A variable vacuum capacitor has two copper ends at different RF voltages. We need the part that holds them apart and closes the vacuum between them.

- Ends: each copper cup finishes in a flat lip, 0.8 mm thick at its rim, from 107 to 115 mm diameter. The two lip faces are 42 mm apart and parallel.
- Joint: vacuum-tight silver-copper braze at 780 °C, on both lips.
- Inside: an electrode plate 96 mm across moves along the axis and must not touch.
- Outside: no more than 130 mm diameter.
- Voltage: 9 kV peak at 13.56 MHz in service and 15 kV peak at test, end to end.
- Pressure: below 0.000001 mbar inside, 1 bar outside. The air also presses the ends together with about 1050 N.
- Temperature: up to 125 °C in service.
- The outside is wiped with alcohol, since fingerprints can start a flashover.
- 300 pieces a year.

Glass would lose its shape at 780 °C, so this is an alumina ring. It is pressed isostatically, fired, and ground flat on both ends. The ends are metallised so that the braze wets them, and the outside is glazed so that it wipes clean.

It is a plain cylinder, 115 mm outside like the lips, 103 mm inside and 42 mm high. An even 6 mm wall shrinks evenly in firing.

Pressure doesn't set that wall: the hoop stress is 0.101 × 115 / (2 × 6) = 1 MPa, in compression. The neighbours do. The bore must be under 107 mm to support the whole lip, and well over 96 mm to clear the moving plate. At 103 mm the ceramic runs 2 mm inside the lip's inner edge and leaves 3.5 mm round the plate.

At test, the outer surface sees 15 / 42 = 0.36 kV/mm on average. All four edges have 0.3 mm chamfers, because sharp alumina chips.

The part in FreeCAD (millimetres):

```python
"""Envelope."""

import FreeCAD as App
import Part
from FreeCAD import Vector

ENVELOPE_D, ENVELOPE_H = 115, 42
ENVELOPE_BORE, ENVELOPE_EDGE = 103, 0.3


def disc(d, z0, z1):
    """A round step or bore on the axis of the piece being built."""
    return Part.makeCylinder(d / 2, z1 - z0, Vector(0, 0, z0))


stock = 0

p = disc(ENVELOPE_D, -stock, ENVELOPE_H + stock)
p = p.cut(disc(ENVELOPE_BORE, -stock, ENVELOPE_H + stock))
rims = [e for e in p.Edges if isinstance(e.Curve, Part.Circle)]
p = p.makeChamfer(ENVELOPE_EDGE + stock, rims)

result = p
Part.show(result)
```
